The rotor core of a servo motor is built from sheets, in two packs, each 26 mm long. All sizes are from the shaft's axis.

The shaft's seat is knurled, 16.06 mm across, with a lengthwise groove 2.5 mm wide whose floor is 7.2 mm from the axis. Each pack carries ten magnets: flat-bottomed, 6.5 mm wide, 2.45 mm thick at the middle, with their crowns at radius 14 and 0.05 mm of glue beneath. The two rows must stand 3 degrees apart to cancel cogging, and we want one sheet for both packs.

Peak torque is 3.81 Nm, top speed 5000 rpm. The magnets must find their places without a jig. We'll use some 4.2 million sheets a year.

One die makes both packs. The ten flats stand 1.5 degrees off the tongue in the bore. With one pack turned over on the shaft, the offsets point opposite ways and add up to the 3 degrees wanted.

Magnet and glue take 2.5 mm below the 14 mm radius, which puts the flats 11.5 mm from the axis. Each flat is 7.5 mm wide. A nib at every corner, 0.76 mm wide and 0.5 high, stands between neighbouring magnets and places them for gluing.

The 16 mm bore is pressed onto the knurled seat. The tongue, 2.44 mm wide, clocks the pack and backs up the grip: 3.81 Nm is about 5 N for each of the 104 tongues. Bore and tongue are pierced first, and the outline is blanked last, where the sheet drops onto its pack; pilots in the strip keep the cuts true to each other. Five dimples, under every second corner, lock the 0.5 mm sheets into packs of 52. In the first sheet of each pack the die pierces them right through, so that it doesn't grip the pack before; the model shows the other 51.

The model, in CadQuery:

```python
"""Rotor lamination."""

import math
import cadquery as cq

CORE_GROOVE_W, CORE_GROOVE_FLOOR = 2.5, 7.2  # clocks the rotor's two packs
POLES = 10
LAM_T = 0.5
DIMPLE_D, DIMPLE_H, DIMPLE_GRIP = 1, 0.25, 0.02  # half-shears, which lock the sheets into packs in the die
CORE_FLAT, CORE_BORE, NIB_W, NIB_H, CORE_DIMPLE_R = 11.5, 16, 0.76, 0.5, 10.4
SKEW = 3


def polar(r, degrees):
    return r * math.cos(math.radians(degrees)), r * math.sin(math.radians(degrees))


def rotor_outline():
    """Ten flats for the magnets, with a locating nib at each corner. They stand half the skew off the tongue in the bore, so that one pack, turned over, gives the whole skew."""
    corner = 180 / POLES + SKEW / 2
    corner_r = CORE_FLAT / math.cos(math.pi / POLES)
    core = (
        cq.Workplane("XY")
        .transformed(rotate=(0, 0, corner))
        .polygon(POLES, 2 * corner_r)
        .extrude(LAM_T)
    )
    nibs = (
        cq.Workplane("XY")
        .polarArray(corner_r, corner, 360, POLES)
        .rect(2 * NIB_H, NIB_W)
        .extrude(LAM_T)
        .edges("|Z")
        .fillet(0.25)
    )
    bore = cq.Workplane("XY").circle(CORE_BORE / 2).extrude(LAM_T)
    tongue = (
        cq.Workplane("XY")
        .box(2, CORE_GROOVE_W - 0.06, LAM_T, centered=(False, True, False))
        .edges("|Z")
        .fillet(0.25)
        .translate((CORE_GROOVE_FLOOR + 0.15, 0, 0))
    )
    return core.union(nibs).cut(bore).union(tongue)


def rotor_dimples():
    """Under every second corner."""
    return [polar(CORE_DIMPLE_R, (4 * k + 1) * 180 / POLES + SKEW / 2) for k in range(POLES // 2)]


outline = rotor_outline()
dimples = rotor_dimples()

pockets = cq.Workplane("XY").pushPoints(dimples).circle(DIMPLE_D / 2).extrude(DIMPLE_H)
bumps = (
    cq.Workplane("XY", origin=(0, 0, LAM_T))
    .pushPoints(dimples)
    .circle((DIMPLE_D + DIMPLE_GRIP) / 2)
    .extrude(DIMPLE_H)
)

result = outline.cut(pockets).union(bumps)
```
